We need the roof of a small drone's battery bay, which also carries two circuit boards. Datum: x from the centreline, y aft, z up.

- Below: six shell columns end at z 60, at (±20.2, −6), (±20.2, 24) and (±20, 46.3), with pilots for 1.4 mm screws. The battery, 35.4 mm wide, slides along y with its top at z 59.7.
- Above: undersides of two 0.8 mm boards at z 64, held by 1.4 mm screws, 4 mm long, at (±16, 9), (±16, 40), (±15, −20.5) and (±15, 0).
- Top cover: two bosses end at z 63.8, at (±11.6, 46.5). Their 1.4 mm screws come from below, with heads seated at z 62.8.
- Keep clear: the battery plug, x ±6, y 45 to 50, down to z 60.2; cables beyond x ±19 at y −12, 17 and 40.
- Side walls: x ±22, closing to ±21.6 at y 49.4.

Landings put 2 N on it through the boards; the battery plug, on the rear board, passes up to 15 N along y. The power button stands on a switch on that board, at (0, 31), and a thumb presses it down with up to 15 N. Dry, warm air. 50,000 a year.

The 2 N of a landing is small and the plug's 15 N runs along the plate, so the thumb's 15 N decides. Each of the rear board's two rear bosses gets 15 × 22/31/2 = 5.3 N. In the 7 mm strip beside the window, between the columns at y 24 and 46.3, that makes 5.3 × 16 × 6.3/22.3 = 24 N mm, or 24/(7 × 1.1²/6) = 17 MPa; PC-ABS yields at about 50. Left free, the strip would sag by about 0.45 mm, so under a hard press it comes to rest on the battery's edge, 0.3 mm below, which does no harm. Six columns and a 1.1 mm plate are enough. It is injection moulded in PC-ABS, with all bosses standing one way so that it leaves a plain two-plate mould.

The plate is 36 mm wide over the battery. Ears reach out only at the columns, to x 21.9 at most, and leave the gaps between them to the cables. A notch 18 mm wide at the rear clears the plug.

Eight bosses, 3.2 mm across at the top, lift the boards to z 64. Their 1.2 mm pilots run right through, which gives the screws their full length in a short boss; their tips end at z 60.8, inside the plate and clear of the battery.

The two cover screws need their heads out of the battery's way. Each has a 3.4 mm well from below, ending at z 62.8 under 1 mm of plastic, which the screw clamps against the cover's boss. Three windows of 22 × 17 mm save about 1.3 g.

The model, in CadQuery:

```python
"""Carrier."""

from math import radians, tan
import cadquery as cq

WALL = 1.0
DRAFT = 0.7
SCREW_PILOT = 1.2
SCREW_CLEAR = 1.6
SCREW_BOSS = 3.2
SCREW_WELL = 3.4
BAY = 18
CARRIER = 60
CARRIER_TOP = 61.1
DECK = 64
CARRIER_SCREWS = [(s * x, y) for s in (1, -1) for x, y in ((20.2, -6), (20.2, 24), (20, 46.3))]
TAIL_SCREWS, TAIL_SCREW_Z = [(s * 11.6, 46.5) for s in (1, -1)], 62.8
MOTOR_BOARD_SCREWS = [(s * 16, y) for s in (1, -1) for y in (9, 40)]
GNSS_SCREWS = [(s * 15, y) for s in (1, -1) for y in (-20.5, 0)]


def slope(angle):
    return tan(radians(angle))


def both(half):
    """A whole outline from its +x half, which runs from nose to tail."""
    return [*half, *((-x, y) for x, y in reversed(half))]


def boss(root, top, points, d=SCREW_BOSS):
    """Screw bosses, d across at their free end."""
    height = top - root
    return (
        cq.Workplane("XY", origin=(0, 0, root))
        .pushPoints(points)
        .circle(d / 2 + height * slope(0.6))
        .extrude(height, taper=0.6)
    )


def pilot(mouth, depth, points):
    """Pilot holes, which narrow downward from the mouth."""
    return (
        cq.Workplane("XY", origin=(0, 0, mouth - depth))
        .pushPoints(points)
        .circle(SCREW_PILOT / 2 - depth * slope(0.6))
        .extrude(depth, taper=-0.6)
    )


def make_carrier():
    """Roof of the battery bay, which carries the upper boards"""
    corners = both([
        (BAY, -24), (BAY, -9), (21.9, -9), (21.9, -3), (BAY, -3), (BAY, 21), (21.9, 21),
        (21.9, 27), (BAY, 27), (BAY, 43.3), (21.6, 43.3), (21.5, 49.4), (9, 49.4), (9, 43),
    ])
    plan = (
        cq.Sketch()
        .polygon([*corners, corners[0]])
        # lugs and tail
        .vertices()
        .filter(lambda v: not 10 < abs(v.Center().x) < 20)
        .fillet(1)
        .reset()
        # roots of the lugs
        .vertices()
        .filter(lambda v: abs(abs(v.Center().x) - BAY) < 0.01 and v.Center().y > -10)
        .fillet(0.5)
        .reset()
        # nose
        .vertices("<Y")
        .fillet(2)
        .reset()
    )
    body = (
        cq.Workplane("XY", origin=(0, 0, CARRIER))
        .placeSketch(plan)
        .extrude(CARRIER_TOP - CARRIER, taper=1)
        .union(boss(CARRIER + 0.5, DECK, MOTOR_BOARD_SCREWS + GNSS_SCREWS))
        .union(boss(CARRIER + 0.5, TAIL_SCREW_Z + WALL, TAIL_SCREWS, SCREW_WELL + 1.9))
    )

    windows = (
        cq.Workplane("XY", origin=(0, 10, CARRIER - 1))
        .rarray(1, 21, 1, 3)
        .rect(22, 17)
        .extrude(3)
        .edges("|Z")
        .fillet(3)
    )
    wells = (
        cq.Workplane("XY", origin=(0, 0, CARRIER - 0.1))
        .pushPoints(TAIL_SCREWS)
        .circle(SCREW_WELL / 2)
        .extrude(TAIL_SCREW_Z - CARRIER + 0.1, taper=DRAFT)
    )
    clearance = (
        cq.Workplane("XY", origin=(0, 0, CARRIER - 1))
        .pushPoints(TAIL_SCREWS + CARRIER_SCREWS)
        .circle(SCREW_CLEAR / 2)
        .extrude(7)
    )
    return (
        body.cut(windows)
        .cut(pilot(DECK, DECK - CARRIER, MOTOR_BOARD_SCREWS + GNSS_SCREWS))
        .cut(wells)
        .cut(clearance)
    )


result = make_carrier()
```
